Ten hydraulic cylinders on a lifting attachment share two oil lines. On each side of the machine, one distributor per line feeds five of them. Design that distributor.

- One inlet and five outlets, all facing the same way. From the middle, the outlets sit at 0, ±170 and ±460 mm and the inlet at 85.
- Every port takes a weld-on threaded socket, 22 mm in diameter with a 16 mm spigot.
- Two bought clamps for 30 mm round tube hold it, 360 mm either side of the middle. They are 30 mm wide.
- A second distributor lies parallel, 45 mm away centre to centre, with its inlet on the other side of the middle.
- 140 bar and up to 45 l/min.
- It must be possible to flush it from end to end.
- The same part has to serve all four places, 80 a year.

The clamps ask for a 30 mm round, so thick-walled S355 tube is the natural blank: saw it, face it, drill it. A 6 mm wall leaves an 18 mm bore. At 140 bar the hoop stress is highest at the bore, 14 × (15² + 9²)/(15² − 9²) = 30 MPa, which S355 carries easily, and 45 l/min flows at about 3 m/s.

The tube is 1,000 mm long, 40 mm beyond the outermost ports. Both ends are tapped M20 × 1.5 for screw plugs, so chips and weld scale can be flushed straight through. The thread still leaves 5 mm of wall.

Six 16 mm holes in one line take the socket spigots. None falls near the clamps at 360. Turned end for end, the tube puts its inlet on the other side of the middle, so one part fits all four places.

The model, in build123d:

```python
"""Manifold."""

from functools import cache
from math import radians, tan
from build123d import *

COARSE = {8: 1.25, 10: 1.5, 12: 1.75, 16: 2, 20: 2.5}
FINE = 1.5  # pitch of the ISO 9974 ports
PLUG = 20
LARGE_PORT_DEPTH = 17
MANIFOLD_D = 30
MANIFOLD_WALL = 6
MANIFOLD_L = 1000
OUTLETS_Y, INLET_Y = {-2: -460, -1: -170, 0: 0, 1: 170, 2: 460}, -85
WELD_SOCKET_HOLE = 16
UP = (0, 0, 1)
RIGHT = (1, 0, 0)
REAR = (0, 1, 0)
HANG = (Align.CENTER, Align.CENTER, Align.MAX)
BOTH = (1, -1)


def frame(at, x=RIGHT, z=UP):
    return Location(Plane(at, x_dir=x, z_dir=z))


def spot(at, along):
    """Where a hole or a screw starts; it runs along the given way."""
    return frame(at, REAR if abs(along[0]) > 0.5 else RIGHT, -Vector(along))


def blind(d, depth):
    Cylinder(d / 2, depth, align=HANG, mode=Mode.SUBTRACT)


def drilled(d, depth):
    """A blind hole that ends in the drill's point."""
    blind(d, depth)
    with Locations((0, 0, -depth)):
        Cone(0, d / 2, d / 2 / tan(radians(59)), align=HANG, mode=Mode.SUBTRACT)


def tapped(size, depth, pitch=None):
    pitch = pitch or COARSE[size]
    blind(size, depth)
    drilled(tap_drill(size, pitch), depth + 3 * pitch)


def tap_drill(size, pitch):
    return round(size - pitch + 0.01, 1)


MANIFOLD_PORTS = [*OUTLETS_Y.values(), INLET_Y]


@cache
def make_manifold():
    with BuildPart() as part:
        with BuildSketch(Plane.XZ):
            Circle(MANIFOLD_D / 2)
            Circle(MANIFOLD_D / 2 - MANIFOLD_WALL, mode=Mode.SUBTRACT)
        extrude(amount=MANIFOLD_L / 2, both=True)
        with Locations([(0, y, MANIFOLD_D / 2) for y in MANIFOLD_PORTS]):
            blind(WELD_SOCKET_HOLE, MANIFOLD_D / 2)
        with Locations([spot((0, e * MANIFOLD_L / 2, 0), (0, -e, 0)) for e in BOTH]):
            tapped(PLUG, LARGE_PORT_DEPTH, FINE)
    return part.part


result = make_manifold()
```
